At the right rear of a wafer stage's gantry, this lug carries the M30 x 1.5 buffer that ends the forward run, and its back meets a fixed buffer at the end of the rearward run, with 5.4 kN each time. It mounts on the slider's flat rear face, which lies 60 to 160 mm inward from a guide rail's flank and 20 to 132 mm above the granite, on a wall 12 mm thick; both buffers act 22 mm inward from that flank, the carried one 121 mm above the granite with its body's front end 113 mm behind the slider, the fixed one 84 mm above the granite and met 138 mm behind the slider. Ahead of the carried buffer a fixed stop passes at 113 mm, and a limit switch sits on the side toward the rail with its lower face 130 mm above the granite and two M3 screws 8 mm higher, 15 mm apart; 12 lugs a year.

The buffers act 38 mm outside the slider's face, so the lug is an L: a foot across the slider and an arm straight back, 3 mm clear of the rail. The arm's top is at 110 mm, 3 mm under the fixed stop. Only the head behind it rises, to 143 mm, for the buffer's thread and the switch's screws.

The forward stop is the hard one, because it pulls the lug off the slider. Three M8 screws hold it, two of them at the outer end near the load. The foot is weakest across those two holes: 5.4 kN x 50 mm / ((40 - 2 x 9) x 20² / 6) = 184 MPa, against about 275 MPa for 6061-T6. The rest must cover the twist from the buffer's height, so a proof load is needed. A 16 mm radius eases the inner corner.

The head is 25 mm thick, all of it thread for the buffer. The thread's lowest line, at 106 mm, lies 4 mm under the arm's top, so a tap would stop against the arm and leave the last turns uncut. For 10 mm ahead of the head the arm's top therefore drops to 105 mm, where drill and tap run out. The buffer's height bends the 38 x 35 mm left there with only 5.4 kN x 33.5 mm / (38 x 35² / 6) = 23 MPa. For 12 a year the lug is milled from solid and anodised.

The model, in FreeCAD:

```python
"""Right stop lug. Reaches back from a slider, under the fixed stop. Its head holds the buffer for the forward run, and its back meets the other.
The origin lies on the slider's rear face, in line with the buffers and at the lug's underside, 70 above the granite; x points to the rail, y to the rear."""

import math
import FreeCAD as App
import Part
from FreeCAD import Vector

RIGHT = Vector(1, 0, 0)
REAR = Vector(0, 1, 0)
TRAVEL, OVERTRAVEL = 500, 3
STROKE = TRAVEL / 2 + OVERTRAVEL  # from mid travel to a buffer
MID_TRAVEL_Y = -65
Y_BUFFER = (30, 150, 50, 36, 8)  # at 2 m/s and still driven with peak thrust, the loaded gantry brings 230 J to each of two, which gives 5.4 kN
Y_BUFFER_X = 633
Y_BUFFER_H = (121, 84)
LIMIT_GAP = 1
FLAG_T = 4
Y_LIMIT_T = 14
RAIL_H = 125
BEAM_Y = (205, 305)
LUG_X, LUG_H, LUG_TOP, LUG_W, LUG_FOOT_T = 535, (70, 110), 143, 38, 20  # behind each slider
DOG_Y = (-10, 50)
STOP_T = 25
LUG_RUN_OUT_L, LUG_RUN_OUT_H = 10, 105  # ahead of the head the arm's top drops, so that drill and tap for the buffer run out
METRIC = {3: (0.5, 3.4), 8: (1.25, 9)}  # pitch, clearance hole
POINT = 0.5 / math.tan(math.radians(59))


def mid(pair):
    return (pair[0] + pair[1]) / 2


def span(pair):
    return pair[1] - pair[0]


def about(size, middle=0):
    return middle - size / 2, middle + size / 2


def bore(place, way, d, depth):
    """A hole that goes in from place, against way."""
    return Part.makeCylinder(d / 2, depth, place, way * -1)


def drill(place, way, d, depth):
    """A blind hole that ends in the drill's point."""
    tip = Part.makeCone(d / 2, 0, POINT * d, place - way * depth, way * -1)
    return bore(place, way, d, depth).fuse(tip)


def core(d):
    """The tapping drill."""
    return math.ceil(round(10 * (d - METRIC[d][0]), 3)) / 10


def run_on(d, depth):
    return depth + math.ceil(2 * METRIC[d][0])


def tap(place, way, d, depth):
    """A blind thread, with the core drill run on past it."""
    return bore(place, way, d, depth).fuse(drill(place, way, core(d), run_on(d, depth)))


LUG_Y = about(STOP_T, DOG_Y[1] - (MID_TRAVEL_Y - STROKE) + Y_BUFFER[2] + STOP_T / 2)  # on the gantry: the head of a stop lug
LUG_AT = Vector(Y_BUFFER_X, BEAM_Y[1], LUG_H[0])
LUG_NUT_AT = Vector(Y_BUFFER_X, LUG_Y[1], Y_BUFFER_H[0])
Y_LIMIT_AT = Vector(Y_BUFFER_X + LUG_W / 2, mid(LUG_Y), RAIL_H + FLAG_T + LIMIT_GAP)
LUG_SCREWS = [Vector(x, BEAM_Y[1] + LUG_FOOT_T, h) for x, h in ((583, 100), (583, 80), (548, 90))]
Y_LIMIT_SCREWS = [Y_LIMIT_AT + Vector(0, y, 8) for y in about(15)]
Y_LIMIT_THREAD = math.ceil(20 - Y_LIMIT_T + 1.5 * METRIC[3][0])

inner, half_w, length = LUG_X - Y_BUFFER_X, LUG_W / 2, LUG_Y[1] - BEAM_Y[1]
radius = 16
bend = radius * (1 - math.sqrt(0.5))
start = Vector(-half_w - radius, LUG_FOOT_T, 0)
end = Vector(-half_w, LUG_FOOT_T + radius, 0)
outline = Part.makePolygon([start, Vector(inner, LUG_FOOT_T, 0), Vector(inner, 0, 0), Vector(half_w, 0, 0),
                            Vector(half_w, length, 0), Vector(-half_w, length, 0), end])
corner = Part.Arc(end, Vector(-half_w - bend, LUG_FOOT_T + bend, 0), start).toShape()
arm = Part.Face(Part.Wire([outline, corner])).extrude(Vector(0, 0, span(LUG_H)))
run_out = Part.makeBox(LUG_W, LUG_RUN_OUT_L, LUG_H[1] - LUG_RUN_OUT_H,
                       Vector(-half_w, length - STOP_T - LUG_RUN_OUT_L, LUG_RUN_OUT_H - LUG_H[0]))
arm = arm.cut(run_out)

head = Part.makeBox(LUG_W, STOP_T, LUG_TOP - LUG_H[1], Vector(-half_w, length - STOP_T, span(LUG_H)))
part = arm.fuse(head).removeSplitter()

holes = [bore(LUG_NUT_AT - LUG_AT, REAR, Y_BUFFER[0], STOP_T)]
holes += [bore(p - LUG_AT, REAR, METRIC[8][1], LUG_FOOT_T) for p in LUG_SCREWS]
holes += [tap(p - LUG_AT, RIGHT, 3, Y_LIMIT_THREAD) for p in Y_LIMIT_SCREWS]
for hole in holes:
    part = part.cut(hole)

result = part.removeSplitter()
Part.show(result)
```
